- Ends a robot's cable conduit at the elbow housing. The conduit must turn there as the elbow moves, but not pull out.
- Datum: the face of a round boss on the housing, 72 across, with a 48 bore and six M4 threads on a 60 circle.
- Conduit: 28 across. A ribbed ring clipped to its end is 33.6 across and 15 long.
- Inside the bore a rubber cable seal begins 7 below the boss face.
- Button-head screws, 7.6 across.
- The ring turns a little at every elbow move, without grease, in dust and splashes.
- 400 a year.

The conduit's ring has to turn dry for years, so the flange is acetal, turned from bar and drilled. At 400 a year a mould isn't worth having for such a simple round shape.

The ring sits in a 34 mm bore with 0.4 mm of play. In front of it a lip closes to 29 mm, which passes the conduit and holds the ring by 2.3 mm all round. The lip is 3 mm thick.

A spigot 6 mm long centres the flange in the housing's bore. It stops 1 mm short of the cable seal, which keeps the ring from slipping back. The flange is 5 mm thick and as wide as the boss. The neck beyond it is 44 across, which leaves 5 mm of wall round the ring and room for the six screw heads.

CAD program (FreeCAD, mm):

```python
"""Conduit flange."""

import math
import FreeCAD as App
import Part
from FreeCAD import Vector

CLEAR = {2: 2.4, 3: 3.4, 4: 4.5, 5: 5.5, 6: 6.6, 8: 9, 10: 11, 12: 13.5, 14: 15.5}


def polar(r, angle):
    return r * math.cos(math.radians(angle)), r * math.sin(math.radians(angle))


def circle(across, count, start=0):
    return tuple(polar(across / 2, start + 360 * k / count) for k in range(count))


CONDUIT_D = 28
GLAND_D = 48  # the bore in the boss face
GLAND_TAPS = circle(60, 6, 30)


def chamfered(outside, inside, c=0.5):
    """Breaks the four end corners of a turned profile."""
    def ends(side, way):
        (r0, z0), (r1, z1) = side[0], side[-1]
        step = math.copysign(c, z1 - z0)
        return [(r0 + way * c, z0), (r0, z0 + step), *side[1:-1], (r1, z1 - step), (r1 + way * c, z1)]
    return ends(outside, -1) + ends(inside, 1)


def blank(profile):
    """Revolves a profile about the Z axis."""
    points = [Vector(r, 0, z) for r, z in profile]
    section = Part.Face(Part.makePolygon(points + points[:1]))
    return section.revolve(Vector(0, 0, 0), Vector(0, 0, 1), 360)


LOCK_D, LOCK_LONG = 34, 15  # the bore in which the conduit's ribbed ring turns, and the ring's length
CONDUIT_FLANGE = chamfered([(GLAND_D / 2 - 0.1, -6), (GLAND_D / 2 - 0.1, 0), (36, 0), (36, 5), (22, 5), (22, 12)],
                           [(CONDUIT_D / 2 + 0.5, 12), (CONDUIT_D / 2 + 0.5, LOCK_LONG - 6), (LOCK_D / 2, LOCK_LONG - 6), (LOCK_D / 2, -6)], 1)

# flange screws, through the 5 mm plate with 1 mm to spare on each side
CONDUIT_FLANGE_HOLES = [Part.makeCylinder(CLEAR[4] / 2, 5 + 2, Vector(x, y, -1)) for x, y in GLAND_TAPS]

result = blank(CONDUIT_FLANGE).cut(CONDUIT_FLANGE_HOLES)
Part.show(result)
```
